- Front end of a delivery vehicle's body, in sun and rain. Sizes are ahead of its seam, from the centreline, and above ground.
- Continues the side panels: ±535 up to 612 high, sloping to ±490 at 697.
- Rests on rails, tops 694 high, with M6 screws 21 ahead at ±450, driven from below into 6 mm high nuts bonded on top of the cover; and on a beam face 266 ahead, with M8 at ±275, 208 high.
- Cabinet underside: 705 high. A 24 mm cable trunk rises 71 ahead, 200 right; the cover comes off forwards past it.
- Wheel arch: 94 ahead, 563 high. Ground clearance: 170.
- Lamp bodies 44 × 260 at ±342, 373 high. 20 mm sensors at 0 and ±335, 545 high, and on both sides 131 ahead, 532 high. 24 mm socket on the left, 151 ahead, 400 high. 4 mm lead at 0, 245 high.
- 200 a year.

A shell over a metre wide, 200 times a year, is work for thermoforming: one cheap tool and no seams. ASA keeps its colour in the sun without paint.

The process sets the shape. The wall is drawn 3 mm thick throughout, but forming thins the sheet: the tool's face, with a lower side that is cut away afterwards, has about 1.35 m² over an opening of 0.58 m², or 2.3 times as much. For 3 mm on average the sheet must start about 7 mm thick, and the wall will vary about that. A hollow tool keeps the outside true to the side panels, but leaves the wall thickest near the seam. Between rail and cabinet there are only 11 mm, of which the nut takes 6, so a wall over 5 mm won't go in: where the cover lies on the rails, its inside must be routed down to 3 mm. Sides and top lean in by 1° towards the front so that the part leaves its tool, and the upright front corners have 70 mm radii so that the sheet isn't drawn thin. The sloping shoulder follows the side panels and meets them at the seam; its creases have 12 mm radii.

Everything open is routed after forming: wheel arches, lamp slots, and holes for sensors, socket and screws. The lower edge is cut at 187 mm.

A notch 40 mm wide runs 91 mm in from the rear edge of the top. The trunk stands in it, so once the bumper and screws are out and the lamps, sensors and socket are unplugged, the cover slides off forwards past it.

CAD program (CadQuery, mm):

```python
"""Front cover. x runs forward from the vehicle's middle, so that the cover's rear edge, at the seam, lies at 809; y runs left from the centreline, and z up from the ground."""

import math
import cadquery as cq

AXLE_X = 625
FRAME_TOP, RAIL_Y, RAIL_HALF = 694, 450, 845
BODY_Y, BODY_TOP, SHOULDER_Y, CREASE_Z, SEAM_X, SEAM = 535, FRAME_TOP + 3, 490, 612, 808, 2
ARCH_HALF = 278
ARCH_Z = 563
ARCH_R = 170
COVER_T, COVER_DRAFT, COVER_SCREW_X, CREASE_R, COVER_PAST, COVER_LOW = 3, 1, 830, 12, 30, 150
FRONT_X, FRONT_Z, FRONT_R, FRONT_TOP_X = 1078, 187, 70, 1018
LAMP_Y = 342
LAMP_Z = 373
LAMP = (52, 268)
SOCKET_HOLE = 24
SONAR_D = 20
SONAR_Y = (-335, 0, 335)
SONAR_Z = 545
FRONT_SONAR = (940, 532)
BUMPER_Z = 208
BUMPER_Y = 275
CHARGE_AT, EDGE_LEAD_Z = (960, 400), 245
TRUNK_AT = (880, -200)
TRUNK_NOTCH = 40
SIDES = (1, -1)


def drafted(x):
    """How far the cover's sides have leaned in at x."""
    return (abs(x) - SEAM_X) * math.tan(math.radians(COVER_DRAFT))


def fallen(x):
    return drafted(x) - drafted(RAIL_HALF)  # the cover's top has draft too


def front_form():
    """The front cover's outside as one solid."""
    sections, back = [], SEAM_X - COVER_PAST
    stretch = 1 / math.cos(math.radians(COVER_DRAFT))
    for z, y, x, r in (
        (COVER_LOW, BODY_Y, FRONT_X, FRONT_R),
        (CREASE_Z, BODY_Y, FRONT_X, FRONT_R),
        (BODY_TOP, SHOULDER_Y, FRONT_TOP_X, FRONT_R / 2),
    ):
        half = [(back * stretch, y - drafted(back)), (x * stretch, y - drafted(x))]
        corners = half + [(u, -v) for u, v in half[::-1]]
        section = cq.Sketch().polygon(corners + corners[:1]).vertices(">X").fillet(r)
        sections.append(section.moved(cq.Location((0, 0, z - fallen(0)), (0, COVER_DRAFT, 0))))

    def creased(e):
        b = e.BoundingBox()
        return b.zmin > CREASE_Z - 10 and b.zlen < 10 and b.xmax > SEAM_X

    return (
        cq.Workplane()
        .placeSketch(*sections)
        .loft(ruled=True)
        .edges()
        .filter(creased)
        .fillet(CREASE_R)
        .solids()
    )


envelope = cq.Workplane(origin=(SEAM_X + SEAM / 2, 0, FRONT_Z)).box(
    1200 - SEAM_X - SEAM / 2, 1200, 800 - FRONT_Z, centered=(False, True, False)
)

wheel_arch = (
    cq.Workplane(origin=(AXLE_X, 0, 0))
    .box(2 * ARCH_HALF, 1200, ARCH_Z, centered=(True, True, False))
    .edges("|Y and >Z")
    .fillet(ARCH_R)
)

face_holes = (
    cq.Workplane("YZ", origin=(1030, 0, 0))
    .pushPoints([(s * LAMP_Y, LAMP_Z) for s in SIDES])
    .slot2D(LAMP[1] - 8, LAMP[0] - 8, 90)
    .pushPoints([(y, SONAR_Z) for y in SONAR_Y])
    .circle(SONAR_D / 2)
    .pushPoints([(s * BUMPER_Y, BUMPER_Z) for s in SIDES])
    .circle(9 / 2)
    .pushPoints([(0, EDGE_LEAD_Z)])
    .circle(6 / 2)
    .extrude(170)
)

side_sonars = cq.Workplane("XZ").pushPoints([FRONT_SONAR]).circle(SONAR_D / 2).extrude(600, both=True)

screw_holes = (
    cq.Workplane(origin=(0, 0, CREASE_Z))
    .pushPoints([(COVER_SCREW_X, s * RAIL_Y) for s in SIDES])
    .circle(7 / 2)
    .extrude(800 - CREASE_Z)
)

charge_hole = cq.Workplane("XZ").pushPoints([CHARGE_AT]).circle(SOCKET_HOLE / 2).extrude(-600)

trunk_notch = cq.Workplane(origin=(SEAM_X, TRUNK_AT[1], CREASE_Z)).box(
    TRUNK_AT[0] + TRUNK_NOTCH / 2 - SEAM_X, TRUNK_NOTCH, 800 - CREASE_Z, centered=(False, True, False)
)

cover = (
    front_form()
    .shell(-COVER_T)
    .intersect(envelope)
    .cut(wheel_arch)  # routed after forming
    .cut(face_holes)
    .cut(side_sonars)
    .cut(screw_holes)
    .cut(charge_hole)
    .cut(trunk_notch)  # it slides off past the trunk
)

result = cover
```
